Design the plate that carries a router's height unit across the gantry. Measure from the cross screw's axis. Two rail blocks, 39.9 x 20 mm, lie 30 mm above and below it with their faces 21 mm ahead; each has M3 threads, 3 mm deep, at 16 mm along and 15 mm across. The 9 mm rails come to 17.5 mm ahead. Behind them lie 20 mm square beams, with a 40 mm gap between for the screw's nut (22 mm flange, 10.2 mm barrel, four holes on a 16 mm circle). The height unit bolts on 27.5 mm ahead. It has M5 nuts 50 mm up, at the middle and 20 mm to each side, and 13.5 mm down, 20 mm to each side. Its 4 mm dowels sit 19 mm left, 3.5 mm down, and 19 mm right, 12.5 mm up. The cutter pushes with 20 N, 90 mm ahead and 55.5 mm down. The nut can push with 135 N, and end stops meet its housing 13 mm either side of centre. Twenty a year.

Two rail blocks, a nut and a bolted unit meet in one piece, so I print it in PETG. It lies on its front face, with the rail seats on top.

The plate is 49 mm wide, 99 mm tall and 14.5 mm thick. Pockets 8 mm deep locate the rail blocks. Under the M3 heads I leave 2.5 mm, so a 5 mm screw has 2.5 mm in the 3 mm thread.

A lug reaches back for the nut. At 38 mm high it clears each beam by 1 mm. It is 26 mm wide, so its flanks meet the end stops, and the nut's flange lies in a 6 mm pocket, out of their way. With 135 N at 13 mm from its root, the lug sees 1,755 / (38 x 26² / 6) = 0.4 MPa. That is low enough to pull across the layers.

The M5 heads fall between and above the beams, where a key reaches them from behind. The dowel holes are reamed to 3.97 mm, so the pins stay in this piece.

The part in FreeCAD (millimetres):

```python
"""X carriage. The cross screw's axis runs along x at y = 0, z = 127.5; ahead is -y, and up is +z."""

import math

import FreeCAD as App
import Part
from FreeCAD import Vector

CELL = 20
HALF = CELL / 2
PLAY = 0.1  # the rail blocks' pockets have twice this a side
PRESS = 0.06  # half of this comes off the dowel holes' diameter
LEAD_IN = 0.5
EDGE = 1
M3_HOLE, M3_SINK = 3.4, 6.4
M5_HOLE = 5.8
PILOT_D, PILOT_DEEP = 2.4, 11  # for 2.9 thread-forming screws
NUT_CIRCLE = 16
NUT_POCKET, NUT_BORE = 22.4, 10.4
X_RAIL_TOP = 10
X_RAIL_BLOCK_W, X_RAIL_BLOCK_L = 20, 39.9
X_RAIL_ALONG, X_RAIL_ACROSS = 16, 15
STRIP_T = 1
BEAM_PITCH = 60
X_SCREW_Z = 127.5
BEAM_Z = (X_SCREW_Z - BEAM_PITCH / 2, X_SCREW_Z + BEAM_PITCH / 2)
CARRIAGE_W, CARRIAGE_BACK, CARRIAGE_FRONT = 49, -13, -27.5
CARRIAGE_Z = (85, 184)
CARRIAGE_SEAT = -HALF - STRIP_T - X_RAIL_TOP
CARRIAGE_GRIP = 2.5  # leaves 2.5 of an M3 x 5 in the block's 3 deep thread
NOTCH_W, NOTCH_Y = 11, -18.5
LUG_W, LUG_H, LUG_BACK, LUG_BEVEL = 26, 38, 12.5, 9.5
LUG_POCKET, LUG_RECESS = 6, 2
BODY_SCREWS = [(-20, 177.5), (0, 177.5), (20, 177.5), (-20, 114), (20, 114)]
DOWELS = [(-19, 124), (19, 140)]  # set the Z body upright on the carriage
DOWEL_D = 4
DOWEL_DEEP = 7
DOWEL_TIGHT = DOWEL_D - PRESS / 2
RIGHT = Vector(1, 0, 0)
LEFT = Vector(-1, 0, 0)
REAR = Vector(0, 1, 0)
FRONT = Vector(0, -1, 0)


def about(width, middle=0):
    return middle - width / 2, middle + width / 2


def slab(xs, ys, zs):
    """A box between two values on each axis."""
    return Part.makeBox(xs[1] - xs[0], ys[1] - ys[0], zs[1] - zs[0], Vector(xs[0], ys[0], zs[0]))


def sink(shape, at, out, d, depth, lead=0):
    """Cut a flat-bottomed hole into a face that looks out, with its lead-in."""
    into = out * -1
    shape = shape.cut(Part.makeCylinder(d / 2, depth, at, into))
    if lead:
        shape = shape.cut(Part.makeCone(d / 2 + lead, d / 2, lead, at, into))
    return shape


def lead_nut_seat(shape, x, depth, through, screws, first):
    """Flange pocket, barrel bore and screw pilots for a Tr8 nut."""
    face = Vector(x, 0, X_SCREW_Z)
    floor = Vector(x + depth, 0, X_SCREW_Z)
    shape = sink(shape, face, LEFT, NUT_POCKET, depth, LEAD_IN)
    shape = sink(shape, face, LEFT, NUT_BORE, through)
    shape = sink(shape, floor, LEFT, NUT_BORE, LEAD_IN, LEAD_IN / 2)
    for i in range(screws):
        angle = math.radians(first + i * 360 / screws)
        offset = Vector(0, math.cos(angle), math.sin(angle)) * (NUT_CIRCLE / 2)
        shape = sink(shape, floor + offset, LEFT, PILOT_D, PILOT_DEEP)
    return shape


def make_x_carriage():
    carriage = slab(about(CARRIAGE_W), (CARRIAGE_FRONT, CARRIAGE_BACK), CARRIAGE_Z)
    carriage = carriage.makeChamfer(EDGE, [e for e in carriage.Edges if e.BoundBox.YLength > EDGE])

    low, high = about(LUG_H, X_SCREW_Z)
    lug = Part.makePolygon([
        Vector(-LUG_W / 2, y, z)
        for y, z in [
            (CARRIAGE_BACK, low),
            (LUG_BACK - LUG_BEVEL, low),
            (LUG_BACK, low + LUG_BEVEL),
            (LUG_BACK, high - LUG_BEVEL),
            (LUG_BACK - LUG_BEVEL, high),
            (CARRIAGE_BACK, high),
            (CARRIAGE_BACK, low),
        ]
    ])
    carriage = carriage.fuse(Part.Face(lug).extrude(Vector(LUG_W, 0, 0))).removeSplitter()

    for z in BEAM_Z:
        carriage = carriage.cut(slab(about(X_RAIL_BLOCK_L + 4 * PLAY), (CARRIAGE_SEAT, CARRIAGE_BACK), about(X_RAIL_BLOCK_W + 4 * PLAY, z)))
        carriage = carriage.cut(slab(about(CARRIAGE_W), (NOTCH_Y, CARRIAGE_BACK), about(NOTCH_W, z)))
        for screw_x in about(X_RAIL_ALONG):
            for screw_z in about(X_RAIL_ACROSS, z):
                at = Vector(screw_x, CARRIAGE_FRONT, screw_z)
                carriage = sink(carriage, at, FRONT, M3_HOLE, CARRIAGE_SEAT - CARRIAGE_FRONT)
                carriage = sink(carriage, at, FRONT, M3_SINK, CARRIAGE_SEAT - CARRIAGE_FRONT - CARRIAGE_GRIP)

    for x, z in BODY_SCREWS:
        carriage = sink(carriage, Vector(x, CARRIAGE_BACK, z), REAR, M5_HOLE, CARRIAGE_BACK - CARRIAGE_FRONT)

    for x, z in DOWELS:
        at = Vector(x, CARRIAGE_FRONT, z)
        carriage = sink(carriage, at, FRONT, DOWEL_TIGHT, DOWEL_DEEP, LEAD_IN)
        carriage = sink(carriage, at, FRONT, PILOT_D, CARRIAGE_BACK - CARRIAGE_FRONT)

    carriage = lead_nut_seat(carriage, -LUG_W / 2, LUG_POCKET, LUG_W, 4, 45)
    carriage = sink(carriage, Vector(LUG_W / 2, 0, X_SCREW_Z), RIGHT, NUT_POCKET, LUG_RECESS)
    return carriage.removeSplitter()


result = make_x_carriage()
Part.show(result)
```
